- Keeps a screw's bearing pair in the foot of an actuator housing, and gives the actuator's upper end stop its seat.
- Datum: screw axis, on the housing's foot.
- Housing foot: 47.8 × 32, with four M3 tapped holes on a 23 mm square.
- Bearings: Ø22, standing 0.02 proud of the foot. The inner ring turns and reaches Ø12.5; the fixed outer ring's face starts at Ø18.8, and the seal between them lies 0.3 deep.
- A Ø10 screw passes through.
- A rubber ring, 18 outside and 10.4 inside, sits on the far face. A nut with a Ø32 flange runs against it, so nothing may stand higher than the ring's seat.
- Loads: the bearings push outward with 1,000 N peak; the nut can push inward with the same.
- Every millimetre of thickness lengthens the actuator.
- Six a year, in a dry room.

The outer ring has to be held and the inner ring left free, so the bore is Ø14: 0.75 clear of the turning ring all round. The rubber ring still has a seat 2 mm wide between Ø14 and Ø18.

I use a flat 6061 plate, 32 × 32 × 3, laser-cut and then countersunk. It matches the foot's narrower side. The screws stand 16.3 from the axis and the bearing's edge 11, so the plate bends over a short distance and 3 mm is enough.

Outward thrust puts 1,000 / 4 = 250 N on each M3 screw, about 50 MPa in its thread. Inward blows go through the bearings' outer rings into the housing.

The countersunk heads lie flush, so the nut's flange meets only rubber. They also stay outside the ring's seat. The bearings' 0.02 mm makes the plate press on them before it touches the foot.

The model, in CadQuery:

```python
"""Retainer."""

import cadquery as cq

CLEAR = {2: 2.4, 3: 3.4, 4: 4.5, 5: 5.5}
SINK = 2.24  # ISO 10642 head over thread diameter
HOUSING_D = 32
RETAINER_T, RETAINER_BORE, RETAINER_HOLES = 3, 14, 23

plate = (
    cq.Workplane("XY")
    .box(HOUSING_D, HOUSING_D, RETAINER_T, centered=(True, True, False))
    .edges("|Z")
    .fillet(2)
    .faces(">Z")
    .workplane(origin=(0, 0, RETAINER_T))
    .hole(RETAINER_BORE)
    .faces(">Z")
    .workplane(origin=(0, 0, RETAINER_T))
    .rarray(RETAINER_HOLES, RETAINER_HOLES, 2, 2)
    .cskHole(CLEAR[3], SINK * 3, 90)
)

result = plate
```
